Keep two slack wires on their drum. Heights are from the motor's face; angles run anticlockwise, seen from the shaft's end, with 0° along the 12 mm side of the 12 × 10 mm face.

- **Motor:** boss 4 mm in diameter, 0.8 high. Two M1.6×3 screws at ±4.5 mm on the 0° line; their tips may go 1.2 mm deep.
- **Drum:** 13 mm in diameter, from 4 to 12.1 mm. It goes in last, with its wires already wound on.
- **Wires:** 0.5 mm thick. They cross a radius of 7.1 mm at 206°, 8.5 high, and at 353°, 9.8 high, about 54° off square to the wall.
- **Set screw:** a key reaches it at 90°, 5.75 high.
- **Outside:** bonded into a 15.4 mm socket. A like unit stands 15.6 mm away, axis to axis.

The wires pull up to 7.1 N. Twenty a year.

The guard is a cup, turned from aluminium 6061-T6, because its wall is only 0.8 mm thick and must run true to the drum. The outside is 15 mm, which fits the socket with glue and leaves 0.6 mm to the next unit. The 13.4 mm bore stands 0.2 mm off the drum, so a 0.5 mm wire cannot pass. At 12.5 mm long, it covers the whole drum.

The floor is 1.8 mm thick, so the 3 mm screws go 1.2 mm into the motor. A close hole on the boss centres the guard.

Each wire leaves by a 3 mm port. Since the drum comes in with its wires on, a slit 1.5 mm wide runs from each port to the rim. A wire held square to the wall passes it. A running wire crosses at 54° and needs 0.5/cos 54° + 0.8·tan 54° = 1.95 mm, so it stays in its port.

A 3 mm hole at 90° lets the key in.

The part in build123d (millimetres):

```python
"""Drum guard. A cup on the motor's face that closes the drum's grooves, but for a port for each wire. The wires come in with the drum, down two slits."""

import math
from build123d import *

WIRE_D = 0.5  # braided Vectran line, 400 N, which does not creep
KEY_HOLE_D = 3  # for the set screw's key
EYELET_ANGLES = (225, 315, 45, 135)  # the first and third take this drum's wires, the others the next unit's
EYELET_SEAT = 15
EYELET_L = 2.5
MOTOR_SHAFT_L = 10
MOTOR_BOSS_D = 4
MOTOR_SCREW_PITCH = 9
MOTOR_X = 7.8
M1_6_CLEAR = 1.8
DRUM_D = 11
DRUM_FLANGE_D = 13
DRUM_HUB_L = 3.5
DRUM_GROOVE_W = 1.5
DRUM_RIB = 0.8
DRUM_BORE_L = 6  # blind: the drum stops on the shaft's tip, 0.9 clear of the motor screws' heads
DRUM_GROOVES = (DRUM_HUB_L + DRUM_GROOVE_W / 2, DRUM_HUB_L + DRUM_RIB + 1.5 * DRUM_GROOVE_W)
DRUM_MID = sum(DRUM_GROOVES) / 2
DRUM_LIFT = MOTOR_SHAFT_L - DRUM_BORE_L  # motor's face to drum
WIND_R = (DRUM_D + WIRE_D) / 2
SET_SCREW_Z = DRUM_HUB_L / 2
GUARD_D = 15
GUARD_BORE = DRUM_FLANGE_D + 0.4  # a slack wire cannot pass over flange or rib
GUARD_L = 12.5
GUARD_FLOOR = 1.8  # keeps the motor screws' tips 0.5 short of the gears
GUARD_PILOT_D = MOTOR_BOSS_D + 0.03
GUARD_PORT_D = 3  # one for each wire
GUARD_SLIT_W = 1.5  # from each port to the rim: it passes a wire held square to the wall, but not one that runs aslant to its eyelet
GUARD_CHAMFER = 0.3
ON_BASE = (Align.CENTER, Align.CENTER, Align.MIN)


def polar(radius, angle, z=0):
    return Vector(radius * math.cos(math.radians(angle)), radius * math.sin(math.radians(angle)), z)


def radial(radius, angle, z=0):
    """A place at this radius, angle and height about the z axis, with its own z pointing outward."""
    return Plane(polar(radius, angle, z), x_dir=(0, 0, 1), z_dir=polar(1, angle)).location


ENDS = (Location(), Rot(0, 180, 0))
MOTOR_Z = DRUM_MID + DRUM_LIFT
MOTORS = [end * Plane((MOTOR_X, 0, MOTOR_Z), x_dir=(0, 1, 0), z_dir=(0, 0, -1)).location for end in ENDS]
EYELETS = [radial(EYELET_SEAT, angle) for angle in EYELET_ANGLES]


def wire_run(groove):
    """Seen from the motor's face: where a wire leaves its groove, and where it enters its eyelet."""
    mouth = (MOTORS[0].inverse() * EYELETS[2 * groove] * Pos(0, 0, -EYELET_L)).position
    leaves = math.degrees(math.atan2(mouth.Y, mouth.X) - math.acos(WIND_R / math.hypot(mouth.X, mouth.Y)))
    return polar(WIND_R, leaves, DRUM_LIFT + DRUM_GROOVES[groove]), mouth


def wire_port(groove):
    """The place on the guard where that wire passes its wall."""
    start, mouth = wire_run(groove)
    run = mouth - start
    port = start + run * (math.sqrt(((GUARD_D + GUARD_BORE) / 4) ** 2 - WIND_R ** 2) / math.hypot(run.X, run.Y))
    return radial(GUARD_D / 2, round(math.degrees(math.atan2(port.Y, port.X))), round(port.Z, 1))


GUARD_PORTS = [wire_port(groove) for groove in (0, 1)]
GUARD_KEY_HOLE = radial(GUARD_D / 2, 90, DRUM_LIFT + SET_SCREW_Z)

with BuildPart() as guard:
    Cylinder(GUARD_D / 2, GUARD_L, align=ON_BASE)
    with Locations((0, 0, GUARD_L)):
        Hole(GUARD_BORE / 2, GUARD_L - GUARD_FLOOR)
    ends = guard.faces().filter_by(Plane.XY).sort_by(Axis.Z)
    chamfer([*ends[0].edges(), *ends[-1].inner_wires()[0].edges()], GUARD_CHAMFER)
    Hole(GUARD_PILOT_D / 2)  # N20 face: the boss and two M1.6 screws
    with GridLocations(MOTOR_SCREW_PITCH, 0, 2, 1):
        Hole(M1_6_CLEAR / 2)
    with Locations(*GUARD_PORTS):
        Hole(GUARD_PORT_D / 2, GUARD_D / 4)
        Box(GUARD_L, GUARD_SLIT_W, GUARD_D / 2, align=(Align.MIN, Align.CENTER, Align.CENTER), mode=Mode.SUBTRACT)
    with Locations(GUARD_KEY_HOLE):
        Hole(KEY_HOLE_D / 2, GUARD_D / 4)

result = guard.part
```
